- A flat floor inside the removable belly tray of a cargo drone. A 240 x 140 x 120 mm box of 4.5 kg is strapped to it.
- Datum: the tray's front edge, on the centre line, at the lowest point of its outer skin.
- The floor's top lies 27 mm up. The tray is a curved shell. At 23 mm up, its inside is 184 mm wide at 18 mm from the front edge, 186 mm at 132 mm and 172 mm at 306 mm.
- The tray is 331 mm long. A sprung bolt stands at each end on the centre line and reaches up to 17 mm.
- Load: 135 N, which is the cargo at 3 g.
- -10 to +40 °C; damp cargo is possible.
- 120 a year.

The floor has to turn a curved shell into a flat seat and hold two straps, at little weight. I laser-cut it from 4 mm plywood, which needs no tool. Bare plywood swells under damp cargo, so all but the two glued sides gets two coats of varnish before the floor goes in, the edges of the slots and windows too. The glue seals the two sides.

It is 288 mm long. Its sides follow the shell, so the load enters the tray along both edges. But only their lower corners come within 0.2 mm of it: the laser cuts them square, while the shell widens by 6 to 7 mm a side over the floor's 4 mm. A thin glue line would hold on those corners alone, so I fill the wedge above them along both sides, up to the floor's top, with a two-part polyurethane paste. It bridges the gap and has no solvent that would crack the tray's polycarbonate. It takes about 4 cm³ a side, or 10 g in all. On the plywood's two sides, 288 x 4 mm each, the load makes 135 / 2,304 = 0.06 MPa, which is little for such a glue. At 23 mm up, its underside clears the bolts by about 6 mm.

Four strap slots, 28 x 4 mm, stand 150 mm apart across the floor, just outside the 140 mm box, and 140 mm apart along it.

Three 100 x 44 mm windows save weight. They leave 156 mm of section on the centre line. With 135 N spread over the box's 140 mm in the middle of a 186 mm span, the moment is 135 x (2 x 186 - 140) / 8 = 3,900 N mm and the stress 3,900 / 416 = 9.4 MPa, which is low for plywood.

The part in build123d (millimetres):

```python
"""Cargo floor. Lies in the belly tray (BELLY_HATCH); the cargo is strapped through its slots.

y runs aft from the drone's nose and z = 0 is the floor's top, so the brief's datum lies at y = 518.6, z = -27.
The heights in HULL and CARGO_Z count from the ground under the drone, where the datum is at 112.
"""

import math
from build123d import *

LOWER = -1
SHELL = 1.5
GLUE = 0.1
DRAFT = 1.5
HULL = [(0, 5, 210, 220, 2), (15, 38, 183, 254, 2.2), (40, 61, 162, 282, 2.3), (80, 83, 144, 311, 2.3), (150, 107, 128, 344, 2.4),
        (250, 128, 119, 370, 2.5), (350, 140, 115, 384, 2.5), (500, 147, 112, 394, 2.5), (650, 148, 111, 397, 2.5),
        (800, 147, 114, 394, 2.5), (950, 141, 127, 389, 2.5), (1100, 126, 153, 385, 2.4), (1280, 99, 194, 380, 2.3),
        (1400, 79, 221, 377, 2.3), (1550, 58, 250, 372, 2.2), (1700, 45, 274, 368, 2.1), (1820, 36.5, 290.5, 363.5, 2), (2000, 36, 291, 363, 2)]
BELLY_HATCH = (518, 850, 216, 216, LOWER)
MAIN_JOINER = (650, 340, 30)
PLATE = 4
CARGO_Z = 139


def between(rows, at):
    """The row at any place, on curves that pass through the given rows and never overshoot them."""
    rates = [[(v - u) / (b[0] - a[0]) for u, v in zip(a, b)] for a, b in zip(rows, rows[1:])]
    slopes = [rates[0], *([2 * p * q / (p + q) if p * q > 0 else 0 for p, q in zip(a, b)] for a, b in zip(rates, rates[1:])), rates[-1]]
    k = max(0, min(len(rows) - 2, sum(r[0] <= at for r in rows) - 1))
    h = rows[k + 1][0] - rows[k][0]
    t = (at - rows[k][0]) / h
    return [(1 + 2 * t) * (1 - t) ** 2 * a + t * (1 - t) ** 2 * h * p + t * t * (3 - 2 * t) * b + t * t * (t - 1) * h * q
            for a, b, p, q in zip(rows[k], rows[k + 1], slopes[k], slopes[k + 1])]


def blunt(rows, at):
    """A row of a body with a round nose at 0."""
    return between([(math.sqrt(r[0] + 0.3), *r[1:]) for r in rows], math.sqrt(at + 0.3))[1:]


def hull_row(y):
    return y, *blunt(HULL, y)


def inset(row_at, y, wall, slide=True):
    """The row one wall further in. With slide it moves along the body too, which keeps the wall even at a nose."""
    (_, w, z0, z1, n), a, b = row_at(y), row_at(y - 0.05), row_at(y + 0.05)
    rates = [(b[1] - a[1]) * 10, (a[2] - b[2]) * 10, (b[3] - a[3]) * 10]
    mean = sum(rates) / 3 * slide
    shift = wall * mean / math.hypot(1, mean)
    dw, d0, d1 = (wall * math.hypot(1, rate) - rate * shift for rate in rates)
    return y + shift, w - dw, z0 + d0, z1 - d1, n


def hull_x(y, z, wall=0.0):
    _, w, z0, z1, n = inset(hull_row, y, wall, False)
    half, x = (z1 - z0) / 2, 0
    for _ in range(6):
        x = w * (1 - (abs(z - z0 - half) / (half - math.tan(math.radians(DRAFT)) * x)) ** n) ** (1 / n)
    return x


y0, y1 = BELLY_HATCH[0] + 18, BELLY_HATCH[1] - 26
# The sides are cut square and left unvarnished: glue fills the wedge between them and the tray, up to the floor's top
edge = [(hull_x(y, CARGO_Z - PLATE, SHELL + 2 * GLUE), y) for y in (y0 + (y1 - y0) * k / 8 for k in range(9))]
with BuildPart() as floor:
    with BuildSketch():
        with BuildLine():
            Spline(edge)
            Spline([(-x, y) for x, y in edge])
            for x, y in (edge[0], edge[-1]):
                Line((-x, y), (x, y))
        make_face()
        with Locations((0, MAIN_JOINER[0] + 20)):
            with GridLocations(150, 140, 2, 2):
                SlotOverall(28, 4, 90, mode=Mode.SUBTRACT)
            with GridLocations(0, 80, 1, 3):
                SlotOverall(100, 44, mode=Mode.SUBTRACT)
    extrude(amount=-PLATE)

result = floor.part
```
